A humanoid robot's torso stands on this part, which joins it to the waist drive above; 100 a year. From the body's centre, x sideways and y backward, the drive's axis is at (0, −10): its bearing, 66 mm across, stands 3 mm out of the drive's face and needs its outer ring clamped, the middle 60 mm stays open, and eight M3 threads lie on a 72 mm circle, while a cable winds close beneath. Posts with M5 threads stand at (±65, −46) and (±78, 50), M3 pillars at (±44, −31) and (±44, 45); a bowl hangs from M3-size screws at (±42, −58) and (±42, 60), two units are screwed down by M3 at (±17, 42) and (±25, −75), a 12 mm grommet sits at (−19, 60), and the drive brings 70 N·m in tilt and in twist.

Everything mounts on one level, so a flat plate does it. I take 5 mm of 7075: a recess of 66 mm, 2.96 mm deep, receives the bearing, and the 2.04 mm lip left round the 60 mm opening clamps its outer ring as the drive is screwed up. No separate clamp is needed. The recess is 0.04 mm shallower than the bearing stands out: at the full 3 mm the lip would only touch the ring, and one a few hundredths narrow would stay loose. Since bearings differ by that much, each recess is milled 0.03 to 0.05 mm shallower than the bearing is measured to stand out of its drive, and that plate and drive stay together.

The eight M3 screws come from below and are countersunk, since a cable moves just under them. Tilt pulls the most heavily loaded one with 4 × 70,000 / (8 × 72) = 486 N, which an M3 holds easily.

Posts, pillars and bowl get clearance holes. The two units screw into M3 threads in the plate itself. A long window on each side, 56 × 24 mm, takes out metal between the posts.

The outline and windows are cut by laser. That edge is too rough to locate a bearing, so the seat is milled, and the screw holes are made in a jig.

The model, in build123d:

```python
"""Base plate."""

import math
from collections import namedtuple
from dataclasses import dataclass, replace
from build123d import *

WAIST_Y, WAIST_Z = -10, 1036               # front face of the waist drive
CLEAR = {2: 2.2, 2.5: 2.9, 3: 3.4, 4: 4.5, 5: 5.5, 6: 6.6, 8: 9}
SINK = 2.24                                # ISO 10642 head over thread diameter
SEAT = 5
OUTPUT = 6
LIP = 1.5
PROUD = 3
SQUEEZE = 0.04                             # the recess is this much shallower than the bearing stands out; milled to each drive's measured stand
GEAR_ROW = 5
GEAR_GAP = 0.3
END_WINDING = 2
SHIELD_DEPTH = 8.5
BOARD = 46
PHASE_CIRCLE = 39
Bolts = namedtuple("Bolts", "size count circle start")


@dataclass(frozen=True)
class Gears:
    """A Wolfrom set: the sun drives stepped planets that roll in a fixed ring, and their smaller step drives the output ring."""
    module: float
    sun: int
    planet: int
    step: int
    rim: float          # outside of the output ring
    outside: float      # and of the fixed ring

    ring = property(lambda g: g.sun + 2 * g.planet)
    output = property(lambda g: g.sun + g.planet + g.step)
    ratio = property(lambda g: round((1 + g.ring / g.sun) / (1 - g.ring * g.step / (g.output * g.planet)), 3))


@dataclass(frozen=True)
class Drive:
    name: str
    size: str           # drives of one size share motor, rotor shaft, sun, planets, end shield and lid
    diameter: float
    bearing: tuple      # crossed rollers: bore, outside, width
    spigot: float       # bore of the ring before the drive
    gears: Gears
    z_teeth: float      # front of the planets
    stator: float
    stack: float
    rotor: float
    mount: Bolts
    output: Bolts
    dowels: Bolts
    skirt: float        # wall of the lid's thread
    rated: float        # N m of the motor
    peak: float
    limit: float        # N m that the gear set bears; the driver limits the current to it
    leads: float = PHASE_CIRCLE     # circle of the phase leads' holes
    headroom: float = 4.5           # from the board's seat to the lid
    nose: float = 0                 # diameter round a wide bearing

    hub = property(lambda d: d.rotor - 8)
    shield = property(lambda d: d.stator + 2)
    thread = property(lambda d: max(d.stator + 4, BOARD + 5))
    tail = property(lambda d: min(d.diameter, d.thread + 5))
    tapped = property(lambda d: min(10, OUTPUT - d.z_teeth - 2.5))
    z_bearing = property(lambda d: (PROUD if d.nose else -LIP) - d.bearing[2])
    z_ring = property(lambda d: d.z_teeth - GEAR_ROW - GEAR_GAP)
    z_stack = property(lambda d: d.z_teeth - 2 * GEAR_ROW - END_WINDING - 1)
    z_shield = property(lambda d: d.z_stack - d.stack - END_WINDING - 0.5)
    z_board = property(lambda d: d.z_shield - SHIELD_DEPTH)
    z_end = property(lambda d: d.z_board - d.headroom)


MEDIUM = Drive("Medium", "Medium", 66, (40, 51, 5), 47, Gears(0.55, 26, 26, 23, 48, 52), -8.5, 58, 13, 36,
               Bolts(3, 6, 58, 0), Bolts(4, 6, 30, 0), Bolts(5, 2, 24, 90), 2.6, 0.75, 2.2, 70)
HEAVY = replace(MEDIUM, name="Heavy", bearing=(50, 66, 8), spigot=60, nose=78, z_teeth=-4.5,
                mount=Bolts(3, 8, 72, 22.5), output=Bolts(5, 6, 30, 0), dowels=Bolts(5, 2, 34, 90))
BASE_TOP = WAIST_Z
FRONT_POST = (65, -46)
REAR_POST = (78, 50)
BASE_SCREWS = [(x, y) for x in (-42, 42) for y in (-58, 60)]
TRAY_POSTS = [(x, y) for x in (-44, 44) for y in (-31, 45)]
Unit = namedtuple("Unit", "x y z way length width high")     # way: it stands on (1) or hangs under (-1) its plate
IMU, SPEAKER = Unit(0, 42, BASE_TOP, 1, 24, 20, 11), Unit(0, -75, BASE_TOP, 1, 40, 22, 16)
LOOP_HOLE = 12
GROMMET_AT = (-19, 60)
CUT = Mode.SUBTRACT


def polar(radius, angle):
    return radius * math.cos(math.radians(angle)), radius * math.sin(math.radians(angle))


def circle_of(diameter, count, start=0):
    return [polar(diameter / 2, start + 360 * k / count) for k in range(count)]


def both_sides(half):
    """The corners of one half, followed by their mirror images."""
    return [*half, *((-p[0], *p[1:]) for p in reversed(half) if p[0])]


def outline(corners):
    """A polygon sketch; a corner (u, v, r) is rounded by r."""
    if sum(a[0] * b[1] - b[0] * a[1] for a, b in zip(corners, [*corners[1:], corners[0]])) < 0:
        corners = corners[::-1]
    with BuildSketch(mode=Mode.PRIVATE) as sketch:
        Polygon(*(c[:2] for c in corners), align=None)
        for u, v, radius in (c for c in corners if len(c) > 2):
            fillet(sketch.vertices().sort_by_distance((u, v, 0))[0], radius)
    return sketch.sketch


def rod(place, diameter, depth, above=0):
    """A cylinder that runs from a place down its z."""
    return Solid.make_cylinder(diameter / 2, depth + above, Plane(place * Pos(0, 0, -depth)))


def bore(places, diameter, depth, above=0):
    """Flat-bottomed holes in the piece that is being built."""
    add([rod(p, diameter, depth, above) for p in places], mode=CUT)


def sink(places, size, depth):
    """Clearance holes, countersunk for ISO 10642 heads."""
    top, low = SINK * size / 2, CLEAR[size] / 2
    bore(places, CLEAR[size], depth)
    add([Solid.make_cone(low, top, top - low, Plane(p * Pos(0, 0, low - top))) for p in places], mode=CUT)


def spots(place, points, z=0):
    return [place * Pos(u, v, z) for u, v in points]


def mirrored(points):
    """These points of the left side and their twins on the right."""
    return [(s * x, z) for x, z in points for s in (1, -1)]


def bolt_places(place, bolts, z=0):
    return spots(place, circle_of(bolts.circle, bolts.count, bolts.start), z)


def drive_seat(place, drive):
    """Pilot bore and countersunk holes in the ring that a drive is screwed to; its lip clamps a wide bearing's outer ring."""
    bore(spots(place, [(0, 0)], SEAT), drive.spigot, SEAT)
    sink(bolt_places(place, drive.mount, SEAT), drive.mount.size, SEAT)
    if drive.nose:
        bore([place], drive.bearing[1], 0, PROUD - SQUEEZE)


WAIST_DRIVE = Pos(0, WAIST_Y, WAIST_Z) * Rot(180, 0, 0)
POSTS = mirrored([FRONT_POST, REAR_POST])


def unit_ears(unit):
    return [(unit.x + s * (unit.length / 2 + 5), unit.y) for s in (1, -1)]


with BuildPart() as plate:
    with BuildSketch():
        add(outline(both_sides([(40, -88, 10), (74, -56, 10), (86, 57, 5), (48, 76, 10)])))
        with Locations(mirrored([(58, 2)])):
            SlotOverall(56, 24, rotation=90, mode=CUT)
    extrude(amount=SEAT)
    drive_seat(Pos(0, 0, SEAT - BASE_TOP) * WAIST_DRIVE, HEAVY)
    for points, diameter in ((POSTS, CLEAR[5]), (TRAY_POSTS + BASE_SCREWS, CLEAR[3]), (unit_ears(IMU) + unit_ears(SPEAKER), 3),
                             ([GROMMET_AT], LOOP_HOLE)):
        bore(spots(Pos(), points, SEAT), diameter, SEAT)

result = plate.part
```
